An ice cream barrel is cooled by refrigerant in the gap between it and an outer shell. Left alone, the refrigerant would take the short way from inlet to outlet. This part must send it round the barrel.

- Barrel: 88.9 mm outside. Shell: 100 mm inside, pulled tight before its seam is welded. Both are stainless steel 304.
- Measured from the barrel's front face, the gap runs from 10 to 210 mm. The ports, 12 mm across, are centred at 24 and 190 mm and must stay open.
- Path at least 1.2 m long, with at least 100 mm² of passage.
- 25 bar, down to -20 °C. It can't be reached after welding.
- 300 a year.

A round wire wound as a screw turns the gap into one long channel. The gap is 5.55 mm high, so 5.5 mm wire nearly fills it and the shell closes down on it.

Five turns of wire at 28 mm pitch enclose only four turns of channel, which are 4 x π x 94.4 = 1.19 m long. From each port to the middle of the channel's mouth is at least another 26 mm, so the path is about 1.24 m, just above the 1.2 m needed. Between turns the passage is 5.55 x 28 less the wire's own 24 mm², about 130 mm². The winding is 140 mm long, which lets it start and end clear of both ports.

The wire is 304 like its neighbours, so it welds to the barrel and doesn't corrode where nobody can look. It is wound on a mandrel, which needs no other tooling.

CAD program (CadQuery, mm):

```python
"""Barrel helix. At z = 0 is the middle of the wire's start, 38 mm behind the barrel's front face; z points to the rear."""

import cadquery as cq

REAR = (0, 1, 0)
BARREL_D = 88.9
HELIX_WIRE = 5.5
HELIX_PITCH = 28
HELIX_TURNS = 5
HELIX_R = (BARREL_D + HELIX_WIRE) / 2


def wound(d, r, pitch, turns):
    """Round wire in a right-handed helix about z, from (r, 0, 0)."""
    path = cq.Workplane(obj=cq.Wire.makeHelix(pitch, pitch * turns, r))
    section = cq.Plane(origin=(r, 0, 0), xDir=(1, 0, 0), normal=REAR)
    return cq.Workplane(section).circle(d / 2).sweep(path, isFrenet=True)


result = wound(HELIX_WIRE, HELIX_R, HELIX_PITCH, HELIX_TURNS)
```
